- Closes the driven end of a worm's tube, holds back the worm's thrust and carries the motor.
- Datum: the tube's end face, z = 0, outward positive; 0° points to the gear wheel.
- Tube: 93 × 128 mm outside, the long way along 0°; bore 79 mm. Four M12 threads on a 104 mm circle at 25°, 155°, 205° and 335°. A rebate holds a 78 × 2 O-ring.
- A shim, 42 to 78.5 mm across, bears at z = -18 and pushes outward with up to 283 kN.
- The worm's 35 mm neck turns inside and ends at z = 14. A shaft seal 35 × 52 × 7 runs on it, at z = 3 to 10.
- Motor: pilot 82.55 mm, two M10 bolts 106.4 mm apart along 0°, 245 N m.
- Outdoors, IP65. One per drive, 2,000 a year.

The thrust of 283 kN bends the cap between its spigot and four screws, 71 kN on each. Iron would be weak here, so it is cut from 50 mm plate of 42CrMo4, tempered, then turned, drilled and milled round its outline. A casting would need draft on the straight sides, and the counterbores come within 1.5 mm of them.

The flange is 28 mm thick and follows the tube's outline. A spigot 78.94 mm across and 18 mm long reaches the shim. Counterbores 12.5 mm deep hide the screw heads under the motor's flange and leave 15.5 mm of steel below them.

From outside, the bores step down: an 82.6 mm recess, 8 mm deep, for the pilot; 52 mm for the shaft seal, with a 20° lead-in and a stop at z = 3; then 38 mm, clear of the turning neck. The two M10 threads lie along the cap's long direction, where there is metal for them.

The tight spot is the wall between the pilot recess and each counterbore: 1.2 mm, and 0.4 mm at the chamfered mouths. The screws' circle and the motor's pilot fix it.

The model, in FreeCAD:

```python
"""Motor cap."""

import math
import FreeCAD as App
import Part
from FreeCAD import Vector

EDGE, BREAK = 1, 0.4  # length of the seal's lead-in, and twice the spigot's chamfer; chamfer on the cut edges that a hand meets
LEAD_IN = 20
CAP_T, CAP_HALF, CAP_R, CAP_CORNER, FLANK = 28, 46.5, 64, 5, 18
CAP_CIRCLE, CAP_SCREW_ANGLES = 104, (25, 155, 205, 335)
PILOT_D, PILOT_DEPTH, MOTOR_BOLTS, MOTOR_BOLT_D = 82.6, 8, 106.4, 10  # SAE J744 A two-bolt flange, pilot 82.55
SPIGOT_D, SPIGOT_L = 78.94, 18
SHAFT_SEAL_OD = 52
SHAFT_SEAL_Z = 3
CAP_HOLE = 38
CAP_SCREW = dict(d=12, length=40, head=18, key=10, clear=13, bore=19, sink=12.5, tap=28)  # class 12.9, 125 N m: 327 kN of proof load a cap


def tan(degrees):
    return math.tan(math.radians(degrees))


def polar(r, degrees):
    a = math.radians(degrees)
    return Vector(r * math.cos(a), r * math.sin(a), 0)


def on_circle(d, angles, z):
    return [polar(d / 2, a) + Vector(0, 0, z) for a in angles]


def hole(d, depth):
    """A hole down from z = 0."""
    return Part.makeCylinder(d / 2, depth, Vector(0, 0, -depth))


def countersink(d):
    """Breaks the mouth of a hole under z = 0."""
    return Part.makeCone(d / 2, d / 2 + BREAK, BREAK, Vector(0, 0, -BREAK))


def tube_section():
    """Round sides, straight flanks and arched ends; x points to the wheel."""
    side = polar(CAP_HALF, 90 - FLANK)
    corner = polar(CAP_R, 90 - FLANK - math.degrees(math.acos(CAP_HALF / CAP_R)))
    low_side, low = Vector(-side.x, side.y, 0), Vector(-corner.x, corner.y, 0)
    side_2, corner_2, low_side_2, low_2 = [Vector(p.x, -p.y, 0) for p in (side, corner, low_side, low)]
    return Part.Face(Part.Wire([
        Part.LineSegment(corner, side).toShape(),
        Part.Arc(side, Vector(0, CAP_HALF, 0), low_side).toShape(),
        Part.LineSegment(low_side, low).toShape(),
        Part.Arc(low, Vector(-CAP_R, 0, 0), low_2).toShape(),
        Part.LineSegment(low_2, low_side_2).toShape(),
        Part.Arc(low_side_2, Vector(0, -CAP_HALF, 0), side_2).toShape(),
        Part.LineSegment(side_2, corner_2).toShape(),
        Part.Arc(corner_2, Vector(CAP_R, 0, 0), corner).toShape(),
    ]))


def make_far_cap():
    cap = tube_section().extrude(Vector(0, 0, CAP_T))
    corners = [e for e in cap.Edges if abs(math.hypot(e.CenterOfMass.x, e.CenterOfMass.y) - CAP_R) < 1e-4]
    cap = cap.makeFillet(CAP_CORNER, corners)
    cap = cap.makeChamfer(BREAK, [e for e in cap.Edges if abs(e.CenterOfMass.z - CAP_T) < 1e-4])

    spigot = Part.makeCylinder(SPIGOT_D / 2, SPIGOT_L, Vector(0, 0, -SPIGOT_L))
    spigot = spigot.makeChamfer(EDGE / 2, [e for e in spigot.Edges if abs(e.CenterOfMass.z + SPIGOT_L) < 1e-4])
    cap = cap.fuse(spigot).removeSplitter()

    for p in on_circle(CAP_CIRCLE, CAP_SCREW_ANGLES, CAP_T):
        cap = cap.cut(hole(CAP_SCREW["clear"], CAP_T).translated(p))
        cap = cap.cut(hole(CAP_SCREW["bore"], CAP_SCREW["sink"]).translated(p))
        cap = cap.cut(countersink(CAP_SCREW["bore"]).translated(p))
    return cap


cap = make_far_cap()

top = Vector(0, 0, CAP_T)
cap = cap.cut(hole(CAP_HOLE, CAP_T + SPIGOT_L).translated(top))
cap = cap.cut(hole(SHAFT_SEAL_OD, CAP_T - SHAFT_SEAL_Z).translated(top))
cap = cap.cut(hole(PILOT_D, PILOT_DEPTH).translated(top))
cap = cap.cut(countersink(PILOT_D).translated(top))
cap = cap.cut(Part.makeCone(SHAFT_SEAL_OD / 2, SHAFT_SEAL_OD / 2 + EDGE * tan(LEAD_IN), EDGE,
                            Vector(0, 0, CAP_T - PILOT_DEPTH - EDGE)))

for p in on_circle(MOTOR_BOLTS, (0, 180), CAP_T):
    cap = cap.cut(hole(MOTOR_BOLT_D, CAP_T).translated(p))
    cap = cap.cut(countersink(MOTOR_BOLT_D).translated(p))

result = cap.removeSplitter()
Part.show(result)
```
